A rabbet plane's cutter has to be squeezed onto its 45° bed by finger force alone, close behind the edge and again near the top. Design the piece that does the squeezing.

Distances run up the bed from the sole; heights start at the cutter's top face. An M6 screw stands at 43 mm, 21 mm in from the plane's right face. Its 10 mm head can be set to any height, then stays put. A 1/4-20 thumbscrew runs through your piece at 73 mm and pushes on the cutter with 1,230 N. The edge is at -2 mm, and the blade is 38.5 mm wide up to 21 mm. An 8 mm thick wall stands along the right face, with an arch 18.5 mm above the sole over the blade.

Shavings ride up over the front end and must not jam. The piece comes off without tools, leaving the M6 screw in place. Our foundry will make 3,000 a year.

The thumbscrew lifts the top, the piece rocks under the M6 head, and its foot presses at 3 to 7 mm. With levers of 30 and 38 mm, 1,230 N becomes 970 N there. The rest of the underside is relieved by 1 mm, so only the foot touches.

A keyhole lets it off: slid 6 mm up the bed, its 11 mm eye clears the 10 mm head.

Bending peaks at the keyhole: 1,230 N x 30 mm over about 180 mm³ is 205 MPa. That is too much for ordinary grey iron, so it is ductile iron 600-3, which yields at 370 MPa, and the back rises to 10.5 mm near there.

The body is 23 mm wide to pass the wall. A wing on the foot reaches under the arch to 4 mm from the right face, to hold the blade near its working corner.

It is sand cast with 2° of draft and a flat parting, then milled and tapped. The nose is ground at 35° to a 0.4 mm lip, so shavings ride over it.

CAD program (CadQuery, mm):

```python
"""Lever cap. Rocks under the fulcrum screw's head: the thumbscrew lifts its top and so presses its foot on the cutter."""

import cadquery as cq

WIDTH = 38
BED_STOCK = 1.5
THUMB_AT = 73
THUMB_D = 6.35
CAP_NOSE, CAP_T, CAP_RELIEF, CAP_BOSS_R, CAP_NECK_AT, CAP_EDGE_R = 3, 8, 1, 7, 63, 1.2
CAP_HUMP = 10.5
CAP_BACK = [(2, 2.2, 0), (7, 4, 6), (12.5, 4.5, 12), (29, CAP_HUMP, 15), (39, CAP_HUMP, 15), (51, CAP_T, 15)]
CAP_LIP, CAP_BEVEL = 0.4, 35  # the shaving rides up the ground nose
CAP_FOOT_L, CAP_WING_Y, CAP_WING_TO, CAP_W, CAP_DRAFT = 4, 17, 10, 23, 2  # the foot has one wing, under the wall's arch
FULCRUM_AT, SEAT_H, KEY_W, KEY_SHIFT = 43, 6, 6.6, 6
HEAD_D = 10
KEY_D = HEAD_D + 1  # the cap's eye, and the width of the seat round its keyhole


def outline(corners):
    """A face through corners (x, y, radius)."""
    points = [c[:2] for c in corners]
    sketch = cq.Sketch().polygon([*points, points[0]])
    for x, y, radius in corners:
        if radius:
            sketch = sketch.reset().vertices(cq.selectors.NearestToPointSelector((x, y, 0))).fillet(radius)
    return sketch.reset()


def cap_casting():
    """The lever cap with stock on its flat underside, where it parts."""
    half, top = CAP_W / 2, THUMB_AT + CAP_BOSS_R
    wing = [(CAP_NOSE, CAP_WING_Y, 0), (CAP_WING_TO, CAP_WING_Y, 2), (CAP_WING_TO + 1, half, 2)]
    neck = [(CAP_NECK_AT, half, 5), (CAP_NECK_AT + 4, CAP_BOSS_R, 3), (top, CAP_BOSS_R, CAP_BOSS_R - 0.5)]
    above = [*CAP_BACK, (top + 1, CAP_T, 0), (top + 1, CAP_HUMP + 2, 0), (CAP_NOSE - 1, CAP_HUMP + 2, 0)]
    plan = [*wing, *neck, *((x, -y, r) for x, y, r in reversed(neck)), (CAP_NOSE, -half, 0)]
    cap = (
        cq.Workplane("XY", origin=(0, 0, -BED_STOCK))
        .placeSketch(outline(plan))
        .extrude(BED_STOCK + CAP_HUMP + 1, taper=CAP_DRAFT)
        .cut(cq.Workplane("XZ").placeSketch(outline(above)).extrude(WIDTH, both=True))
    )
    return (
        cap.edges()
        .filter(lambda e: min(e.startPoint().z, e.endPoint().z) > 0)
        .filter(lambda e: abs(e.Center().y) > CAP_W / 4 or e.Center().x > THUMB_AT)
        .fillet(CAP_EDGE_R)
    )


stock = (
    cq.Workplane("XY", origin=(0, 0, -2 * BED_STOCK))
    .box(2 * THUMB_AT, WIDTH, 2 * BED_STOCK, centered=(False, True, False))
)
relief = (
    cq.Workplane("XY", origin=(CAP_NOSE + CAP_FOOT_L, 0, 0))
    .box(THUMB_AT, WIDTH, CAP_RELIEF, centered=(False, True, False))
)
bevel = (
    cq.Workplane("XY")
    .box(2 * CAP_T, WIDTH, CAP_T, centered=(True, True, False))
    .rotate((0, 0, 0), (0, 1, 0), -CAP_BEVEL)
    .translate((CAP_NOSE, 0, CAP_LIP))
)
seat = (
    cq.Workplane("XY", origin=(FULCRUM_AT - KEY_SHIFT / 2, 0, SEAT_H))
    .slot2D(KEY_SHIFT + KEY_D, KEY_D)
    .extrude(CAP_HUMP)
)
keyway = (
    cq.Workplane("XY", origin=(FULCRUM_AT - KEY_SHIFT / 2, 0, 0))
    .slot2D(KEY_SHIFT + KEY_W, KEY_W)
    .extrude(CAP_T)
)
eye = cq.Workplane("XY").center(FULCRUM_AT - KEY_SHIFT, 0).circle(KEY_D / 2).extrude(CAP_T)
thumb_hole = cq.Workplane("XY").center(THUMB_AT, 0).circle(THUMB_D / 2).extrude(CAP_T)

result = (
    cap_casting()
    .cut(stock)
    .cut(relief)
    .cut(bevel)
    .cut(seat)
    .cut(keyway)
    .cut(eye)
    .cut(thumb_hole)
)
```
